We need the left rear corner post for the base frame of a floor-standing coating machine. It also carries a rear door of under 3 kg on two hinges. Heights are from the post's lower end.

- Below: a levelling foot's M10 stud on the post's axis. It sits 20 mm deep and must wind in 20 mm more.
- Top, at 1,005 mm: the deck, whose M10 screw reaches 15 mm down the axis.
- Front and inner sides: 40 × 40 mm rails centred at 20 and 985 mm, each held by one M8 screw from its end. Folded panels also fix here with M5 screws, at heights set during assembly.
- Rear face: M5 hinge screws on the centre line at 692, 712, 975 and 995 mm, reaching 14.5 mm in.

On an uneven floor two posts can carry all 320 kg. The outer sides get wiped, so they stay closed. We build 25 a year.

One upright has to take a foot, a deck, four rails and a door, plus panels whose fixing heights aren't known in advance. I use extruded 40 × 40 mm profile in 6063-T6, sawn to 1,005 mm, drilled and anodised. Its two T-slots take nuts at any height, and the two outer sides have none.

The load is small: 160 kg is 1,570 N, and on about 800 mm² that is 2 MPa.

The core is tapped M10 at both ends. The lower thread is 40 mm deep, for the 20 mm that the stud sits in and the 20 mm that it winds up. The upper one is 25 mm deep.

The hinge holes are tapped M5 through the closed rear face and on into the core, so each screw grips 4.5 mm of skin and 2 mm of core wall. The topmost one lies level with the deck's screw. It ends 5.5 mm from the axis, and so clears that screw's 5 mm radius by 0.5 mm.

CAD program (build123d, mm):

```python
"""Rear hinge post."""

from build123d import *

X = Vector(1, 0, 0)
Z = Vector(0, 0, 1)
ORIGIN = Vector(0, 0, 0)
SIDES = (-1, 1)
CUT = Mode.SUBTRACT
PITCH = {3: 0.5, 4: 0.7, 5: 0.8, 6: 1, 8: 1.25, 10: 1.5}
BAR, SLOT_W, SLOT_LIP, SLOT_FLOOR, CORE_D, BAR_CORNER, CORE_THREAD_L, CROSS_THREAD_L = 40, 8.2, 4.5, 7.5, 6.8, 3, 25, 30
HALF = BAR / 2
CORNER_SLOTS = (0, 90)
SLOT_CHAMBER = [(SLOT_FLOOR, -5), (12.5, -10), (HALF - SLOT_LIP, -10), (HALF - SLOT_LIP, 10), (12.5, 10), (SLOT_FLOOR, 5)]
FRAME_Z = 80
DECK_Z = 1085
HEAD_Z = DECK_Z - HALF
POST_L = DECK_Z - FRAME_Z
FOOT_THREAD_L = 40
HINGE_ROWS = (-10, 10)
CONTROL_HINGE_Z = (782, HEAD_Z)


def seat(origin, axis=Z, x_dir=None):
    """The place whose z runs along axis."""
    return Location(Plane(origin=Vector(origin), x_dir=x_dir, z_dir=axis))


def square(side):
    return [(a * side / 2, b * side / 2) for a in SIDES for b in SIDES]


def rod(d, starts, way, length, mode=Mode.ADD):
    with Locations(*[seat(start, way) for start in starts]):
        Cylinder(d / 2, length, align=(Align.CENTER, Align.CENTER, Align.MIN), mode=mode)


def drill(d, mouths, way, depth):
    rod(d, mouths, way, depth, CUT)


def tap(size, mouths, way, depth):
    """Blind tapped holes, drilled three pitches deeper."""
    drill(size, mouths, way, depth)
    drill(size - PITCH[size], mouths, way, depth + 3 * PITCH[size])


def profile_section(slots=CORNER_SLOTS):
    """Clean-room profile 40 x 40, slot 8: only the inward slots are open."""
    with BuildSketch() as section:
        RectangleRounded(BAR, BAR, BAR_CORNER)
        Circle(CORE_D / 2, mode=CUT)
        with PolarLocations(0, 4):
            Polygon(*SLOT_CHAMBER, align=None, mode=CUT)
        with Locations(*square(29)):
            Circle(2.5, mode=CUT)
        with Locations(*[Rot(0, 0, angle) * Pos(HALF - SLOT_LIP / 2, 0) for angle in slots]):
            Rectangle(SLOT_LIP + 1, SLOT_W, mode=CUT)
    return section.sketch


def corner_post(length, hinge_way=None, hinges=(), threads=(CORE_THREAD_L, CORE_THREAD_L)):
    """The core is tapped at both ends, for the foot and the deck's screw; the hinge screws bite in skin and core."""
    extrude(profile_section(), length)
    tap(10, [ORIGIN], Z, threads[0])
    tap(10, [length * Z], -Z, threads[1])
    if hinges:
        drill(5, [(z + row) * Z - HALF * hinge_way for z in hinges for row in HINGE_ROWS], hinge_way, CROSS_THREAD_L)


with BuildPart() as post:
    corner_post(POST_L, X, [z - FRAME_Z for z in CONTROL_HINGE_Z], (FOOT_THREAD_L, CORE_THREAD_L))

result = post.part
```
